Two of these hang a tilting carrier, with a 1,000 kg pane on it, from a fixed beam. Datum: the tilt shaft's axis, which runs sideways.

The beam's flat underside is 77 mm above the axis. It reaches from 45 mm on the operator's side to 15 mm on the glass side. The shaft has a neck of 27.9 mm diameter, 41 mm long between shoulders, and does not turn in this part. It must come out toward the glass for service, so a removable cap, 84 mm high, closes the seat from that side. The joint is the vertical plane through the axis. The cap is held by two M16 bolts put in from the operator's side.

At worst the shaft pulls each part down with 21 kN. Both seats must line up across the beam. Outdoor use; 80 a year.

The shaft leaves sideways, so this part holds only half of its seat and the cap holds the rest. What remains is a short hanging post, and sawn 40 mm square bar of S355 has that shape already. It is welded under the beam, and both seats are then milled in one setting, because welding would pull finished seats out of line.

The post is 119 mm long, from the beam to 42 mm below the axis. Its 40 mm width fits the 41 mm neck, so the shaft's shoulders also locate it sideways. The seat is bored 28 mm, which leaves 0.1 mm of play; the cap can then close face to face.

Two 17 mm holes for the M16 bolts lie 26 mm above and below the axis. At the upper one, the 21 kN pulls 20 mm off the post's middle: 69 MPa in bending plus 23 direct, about 90 MPa. The weakest section is beside the seat, where the post is only 26 mm thick. Without any help from the cap, the load pulls 27 mm off that section's middle: 126 MPa in bending plus 20 direct, about 146 MPa. S355 of this thickness yields at 345 MPa, so the post holds.

The model, in build123d:

```python
"""Tilt block. The shaft's axis is Z; Y points up and X toward the glass."""

from build123d import *

TILT_Z = 75
CLEAR = {3: 3.4, 4: 4.5, 5: 5.5, 6: 6.6, 8: 9, 10: 11, 12: 13.5, 16: 17}
BLOCK_W = 40
BLOCK_END = 42
BLOCK_BOLTS = 26
FLOOR_Z = 192
BEAM_H = 40
LEFT = (-1, 0, 0)
SIDES = (-1, 1)
CUT = Mode.SUBTRACT
ON_FLOOR = (Align.CENTER, Align.CENTER, Align.MIN)


def block(x, y, z, mode=Mode.ADD):
    with Locations((x[0], y[0], z[0])):
        Box(x[1] - x[0], y[1] - y[0], z[1] - z[0], align=Align.MIN, mode=mode)


def rod(d, start, way, length, mode=Mode.ADD):
    with Locations(Plane(start, z_dir=way)):
        Cylinder(d / 2, length, align=ON_FLOOR, mode=mode)


CLAMP_BORE = 28
BLOCK_TOP = FLOOR_Z - BEAM_H - TILT_Z

with BuildPart() as p:
    block((-BLOCK_W, 0), (-BLOCK_END, BLOCK_TOP), (-BLOCK_W / 2, BLOCK_W / 2))
    Hole(CLAMP_BORE / 2)
    for s in SIDES:
        rod(CLEAR[16], (0, s * BLOCK_BOLTS, 0), LEFT, 2 * BLOCK_W, CUT)

result = p.part
```
